Lift-out dust boxes in a cleaning robot stand on hose connections, and this part is one of them. Its datum is the top of a 2 mm steel shelf, at the centre of a 39 mm hole, with M4 threads 36 mm to each side. The box's flat underside comes to rest 6.5 mm up and needs an air passage of about 33 mm. A soft foam ring, 43 mm inside, 52 mm outside and 5 mm thick, has to be squeezed to 3.5 mm under it. Below, a hose of 38 mm bore starts 4 mm down and wants about 20 mm of grip under a spring clamp. A switch limits the room to 49 mm along the line of the threads, and a bracket to 33 mm across it. The box presses with 25 N, the vacuum reaches 0.08 bar, and 3,200 are needed a year.

The seal must be squeezed by the same amount each time, whatever the box weighs. So a rim 58 mm across stands round the foam and carries the box at 6.5 mm. With a 3 mm plate under the foam, 3.5 mm remain for it.

At 3,200 a year an injection mould pays, and ABS is stiff enough for 25 N. Plate, rim and hose spigot come out as one piece, with no joint to leak.

The spigot reaches 26 mm down, which gives the hose 22 mm of grip. It grows from 38.0 mm to 38.6 mm at the root, so the hose is stretched on tighter as it goes up, and a bevel at the tip starts it. The root still passes the shelf's 39 mm hole. The bore runs from 32.4 to 33 mm, which lets the core draw upward. The plate is 86 × 60 mm, with two 4.5 mm holes.

The model, in CadQuery:

```python
"""Dock."""

import cadquery as cq

SIDES = (-1, 1)  # left, right
WALL = 3  # of the mouldings
SHELF_Z = 468
HOSE_BORE = 38
SPIGOT_R = (HOSE_BORE / 2 + 0.3, HOSE_BORE / 2)  # at root and tip: the hose is stretched over it
BOX_Z = 474.5
PORT_BORE = 33
DOCK_RIM, DOCK_SCREWS, DOCK_SPIGOT = 58, 72, 26


def turned(profile):
    """A body of revolution about z from corners (r, z)."""
    return cq.Workplane("XZ").polyline(profile).close().revolve(360, (0, 0), (0, 1))


rise = BOX_Z - SHELF_Z

plate = (
    cq.Workplane("XY")
    .slot2D(DOCK_SCREWS + 14, DOCK_RIM + 2)
    .extrude(WALL)
    .faces(">Z")
    .workplane(origin=(0, 0, 0))
    .pushPoints([(u * DOCK_SCREWS / 2, 0) for u in SIDES])
    .hole(4.5)
)

spigot = turned([
    (0, -DOCK_SPIGOT),
    (SPIGOT_R[1] - 0.8, -DOCK_SPIGOT),
    (SPIGOT_R[1], 1.5 - DOCK_SPIGOT),
    (SPIGOT_R[0], 0),
    (DOCK_RIM / 2, 0),
    (DOCK_RIM / 2, WALL),
    (DOCK_RIM / 2 - 0.1, rise),
    (DOCK_RIM / 2 - 2.2, rise),
    (DOCK_RIM / 2 - 2.3, WALL),
    (0, WALL),
])

bore = turned([
    (0, -DOCK_SPIGOT),
    (PORT_BORE / 2 - 0.3, -DOCK_SPIGOT),
    (PORT_BORE / 2, WALL),
    (0, WALL),
])

result = plate.union(spigot).cut(bore)
```
